- This part carries an air piston's force to two swinging jaws, over a 4.45 mm stroke.
- Datum: the line through both roller axes, where it crosses the cylinder axis; heights toward the piston, mm.
- Rollers: two, 2 × 6.8, hardened, 3 either side of the axis, lying across a channel 7 wide that also keeps them in.
- Jaw arms: 3 wide, one entering from each side over its roller, reaching to 1.8 from the axis.
- At the top of the stroke the roof is 2.9 above the datum, in a pocket 12.2 long with R1.6 corners.
- Guide: bush bore 4.5; a 4.3 × 1 O-ring in a 6.1 pocket seals the shank.
- The piston slips over the shank and seats on its end face at height 16.0. An M2.5 screw enters 5.4 there.
- Worst load: 234 N on one roller, away from the piston and 20° outward.
- 1,500 a year.

One piece avoids a joint at the most heavily loaded place. I use stainless 420 bar, tempered as sold to a yield of 600 MPa, so nothing distorts in hardening afterwards. The shank is turned and its end tapped; then, held by the shank, the yoke is milled in one clamping.

The shank is 4.45 mm, running in the 4.5 mm bush, with a slim 20° lead-in that spares the seal. Its thread is 6.2 mm deep, so the screw cannot bottom.

The yoke is 10.4 × 6.8 × 4.4 mm. Its width leaves 0.2 mm in the channel, which also stops it turning. Each fork is 3.4 mm wide for a 3 mm arm, and a 2.1 mm web remains between the forks. The eyes are reamed 0.01 mm over the rollers, with 1.2 mm walls.

In the plain shank the worst load gives about 70 MPa. The forks cut into the root of the shank, so that neck is the weak spot and needs a load test.

CAD program (CadQuery, mm):

```python
"""Rod. Yoke and rod in one piece. The drive pins lie at height 0."""

from math import radians, tan
import cadquery as cq

CHANNEL_W = 7
PIVOT_Z = 7
DRILL_POINT = 140  # left at the bottom of the blind hole
BORE_FLOOR = 16.5
STROKE = 4.45  # it ends with the jaws past parallel
LEAD_ANGLE = 20
ROD_LEAD = 0.6
ROD_D = 4.5
ROD_PLAY = 0.05  # the bush closes by a quarter of this when it is pressed in
ARM_W = 3
DRIVE_X = 3
DRIVE_D = 2
EYE_PLAY, EYE_WALL = 0.01, 1.2  # the yoke's eyes round the drive pins
YOKE_L, YOKE_H = 2 * (DRIVE_X + EYE_WALL) + DRIVE_D, DRIVE_D + 2 * EYE_WALL
YOKE_R, YOKE_CHAMFER, YOKE_WEB = 0.6, 0.3, 2.1
YOKE_PLAY, FORK_PLAY = 0.2, 0.4  # in the channel, and round a jaw's arm
YOKE_W, FORK_W = CHANNEL_W - YOKE_PLAY, ARM_W + FORK_PLAY
FORK_R, FORK_LEAD = 1.25, 0.4
ROOT_R = 0.4  # between rod and yoke
SCREW_D = 2.5
SCREW_PITCH = 0.45
SCREW_HOLE = 2.7
ROD_TAPPED, ROD_DRILLED = 6.2, 7.2
CUSHION_T = 0.8
PILOT_L = 3.5
SMALL_CHAMFER = 0.15
DRIVE_Z = PIVOT_Z - STROKE / 2
PISTON_Z = BORE_FLOOR + CUSHION_T
ROD_L = PISTON_Z + PILOT_L - DRIVE_Z
LEAD_SLOPE = tan(radians(LEAD_ANGLE))


def point_length(d):
    return d / 2 / tan(radians(DRILL_POINT / 2))


def half_section(points):
    """The half section of a round piece, from (radius, height) corners."""
    return cq.Workplane("XZ").polyline(points).close()


half, r = YOKE_H / 2, (ROD_D - ROD_PLAY) / 2
shank = half_section(
    [(0, half), (r, half), (r, ROD_L - ROD_LEAD), (r - ROD_LEAD * LEAD_SLOPE, ROD_L), (0, ROD_L)]
).revolve(360, (0, 0, 0), (0, 1, 0))
rod = (
    cq.Workplane()
    .box(YOKE_L, YOKE_W, YOKE_H)
    .edges("|Z")
    .fillet(YOKE_R)
    .faces(">Z")
    .edges()
    .chamfer(YOKE_CHAMFER)
    .union(shank)
    .edges(cq.selectors.NearestToPointSelector((0, 0, half)))
    .fillet(ROOT_R)
)

# a fork for each jaw, with a lead-in at its mouth
fork_h = 2 * (half + ROOT_R)
forks = (
    cq.Workplane()
    .rarray(YOKE_WEB + YOKE_L, 1, 2, 1)
    .box(YOKE_L, FORK_W, fork_h)
    .edges("|Z")
    .fillet(FORK_R)
)
leads = (
    cq.Workplane(origin=(0, 0, -fork_h / 2))
    .rarray(YOKE_L, FORK_W, 2, 2)
    .polygon(4, 2 * FORK_LEAD)
    .extrude(fork_h)
)
rod = rod.cut(forks).cut(leads)

# eyes for the drive pins, and the blind thread for the piston's screw
core = SCREW_D - SCREW_PITCH
drilled = half_section(
    [
        (0, ROD_L),
        (core / 2, ROD_L),
        (core / 2, ROD_L - ROD_DRILLED),
        (0, ROD_L - ROD_DRILLED - point_length(core)),
    ]
).revolve(360, (0, 0, 0), (0, 1, 0))
rod = (
    rod.copyWorkplane(cq.Workplane("XZ", origin=(0, -YOKE_W / 2, 0)))
    .rarray(2 * DRIVE_X, 1, 2, 1)
    .cskHole(DRIVE_D + EYE_PLAY, DRIVE_D + 2 * SMALL_CHAMFER, 90)
    .copyWorkplane(cq.Workplane("XY", origin=(0, 0, ROD_L)))
    .cskHole(SCREW_D, SCREW_HOLE, 90, ROD_TAPPED)
    .cut(drilled)
)

result = rod
```
